A robot's elbow housing has an opening in its side, through which the motors' plugs are reached. This part closes it and also holds one end of a second cover.

Datum: the elbow axis where it crosses the flat joint; x toward the wrist, z up, y out of the joint; mm.

- Joint: M5 threads at (x, z) = (62, −105), (158, −88), (180, −10), (162, 96) and (70, 112), in ears 9 thick.
- The second cover lies against a plane that leaves the joint at x 15 and leans 60° to it, toward +x. Its two M6 screws enter square to that plane at x 35.5, y 35.5, z −84 and −20, and need 10 of thread.
- The outside carries on the housing's flat faces.
- Chips and coolant mist must stay out; liquid gasket is used.
- Tools may knock against it.
- 1,200 a year.

The two M6 threads sit 35 mm above the joint in a leaning face, so the part has to be a deep shell, about 50 mm high, rather than a lid. Its slanted faces follow the housing, with edges rounded to 14 mm.

Such a shell suits sand casting on a core at 1,200 a year. A356 is light and easy to cast. The wall is 6 mm, which stands up to knocks and gives the gasket a rim of at least 6 mm.

Five bosses, 20.6 mm across at the joint, hold the M5 screws. The heads sit in 10 mm wells on 6 mm of metal. At z −105 and −88 the wells are deep and keep them out of harm's way. At the other three the outside slopes down too low: the heads at z 96 and 112 stand just over 1 mm proud at their outer edge, and the one at x 180 about 2.5 mm. A tool can strike those three and burr their sockets. So all five wells must go down to 3 mm of metal and take M5 × 12 button-head screws. Their heads, 9.5 mm wide and 2.75 mm high, then lie below the outside even on the steep face at x 180, and 9 mm of thread still fills the ears. Toward the second cover the shell is open. Two more bosses at that rim take the M6 threads, for which a 6 mm edge is too thin.

Only the joint and the leaning face are milled, the second on an angle plate. Tumbling then takes off the sharp edges.

CAD program (CadQuery, mm):

```python
"""Side cover. The origin lies on the elbow axis, 178 mm behind the joint, which is the plane y = 178. SIDE_SCREWS gives x and -z."""

import math
import cadquery as cq

ELBOW_FACETS = [((0, -40, 146), (-0.04, 0.1, 1)), ((0, -42, -120), (-0.03, 0.03, -1)), ((0, -42, -120), (-0.03, -0.2, -1)), ((-112, -40, 0), (-1, 0.085, 0)), ((-90, 215, 42), (-1, 0.22, 0.4)),
                ((-90, 215, -71), (-0.31, 0.2, -1)), ((46, 225, 0), (-0.05, 1, 0)), ((-90, 218, 42), (0.05, 1, 0.3)), ((166, 220, 0), (1, 0.5, 0)),
                ((236, -42, 0), (1, 0.03, 0)), ((236, -42, 0), (1, -0.2, 0)), ((150, -42, -120), (1, 0.05, -1.1)), ((150, -42, -120), (1, -0.2, -1.1)), ((0, -118, 0), (0, -1, 0)), ((-112, -48, 0), (-1, -0.2, 0)),
                ((0, -53, 141), (-0.04, -1.2, 1)), ((150, -118, 0), (0.5, -1, 0))]  # a point and the normal of each
ELBOW_EDGE, PARTING_AT, PARTING_ANGLE = 14, (-112, -42), math.radians(60)
COVER_SCREWS = [(-295, -84), (-295, -20)]
SIDE_Y = 178
SIDE_SCREWS = [(62, 105), (158, 88), (180, 10), (162, -96), (70, -112)]

PARTING = cq.Plane(
    (*PARTING_AT, 0),
    (-math.cos(PARTING_ANGLE), -math.sin(PARTING_ANGLE), 0),
    (-math.sin(PARTING_ANGLE), math.cos(PARTING_ANGLE), 0),
)
SIDE_FACE = cq.Plane((0, SIDE_Y, 0), (1, 0, 0), (0, 1, 0))
COVER_SEAT = 6


def beyond(plane, z=0):
    """All that lies above the height z over the plane."""
    return cq.Workplane(plane).workplane(offset=z).rect(4000, 4000).extrude(2000)


def peg(d, z0, z1, plane, at):
    """Cylinders standing on the plane."""
    return cq.Workplane(plane).workplane(offset=z0).pushPoints(at).circle(d / 2).extrude(z1 - z0)


def elbow(inset=0):
    """The faceted lump from which the arm housing and its two covers are all cut."""
    lump = cq.Workplane("XY").box(900, 900, 900)
    for point, normal in ELBOW_FACETS:
        lump = lump.cut(beyond(cq.Plane(point, normal=normal), -ELBOW_EDGE))
    # the outer skin of the shell, filled, is the lump with rounded edges
    shells = lump.solids().shell(ELBOW_EDGE - inset).val().Shells()
    outer = max(shells, key=lambda s: s.BoundingBox().DiagonalLength)
    return cq.Workplane(obj=cq.Solid.makeSolid(outer))


def side_cover_room():
    cone = cq.Solid.makeCone(10, 12, 68)
    side_bosses = (
        cq.Workplane(SIDE_FACE)
        .workplane(offset=-10)
        .pushPoints(SIDE_SCREWS)
        .eachpoint(lambda loc: cone.moved(loc), True)
    )
    return elbow(6).cut(peg(20, -22, 3, PARTING, COVER_SCREWS)).cut(side_bosses)


def make_side_cover():
    # joint face and end face
    cover = elbow().intersect(beyond(SIDE_FACE)).cut(beyond(PARTING))
    cover = cover.cut(side_cover_room())
    # screws and counterbores
    cover = cover.cut(peg(5.5, -0.1, COVER_SEAT + 1, SIDE_FACE, SIDE_SCREWS))
    cover = cover.cut(peg(10, COVER_SEAT, 56.1, SIDE_FACE, SIDE_SCREWS))
    # elbow cover screws, M6
    cover = cover.cut(peg(6, -12, 0.1, PARTING, COVER_SCREWS))
    return cover.cut(peg(5, -15, -12, PARTING, COVER_SCREWS))


result = make_side_cover()
```
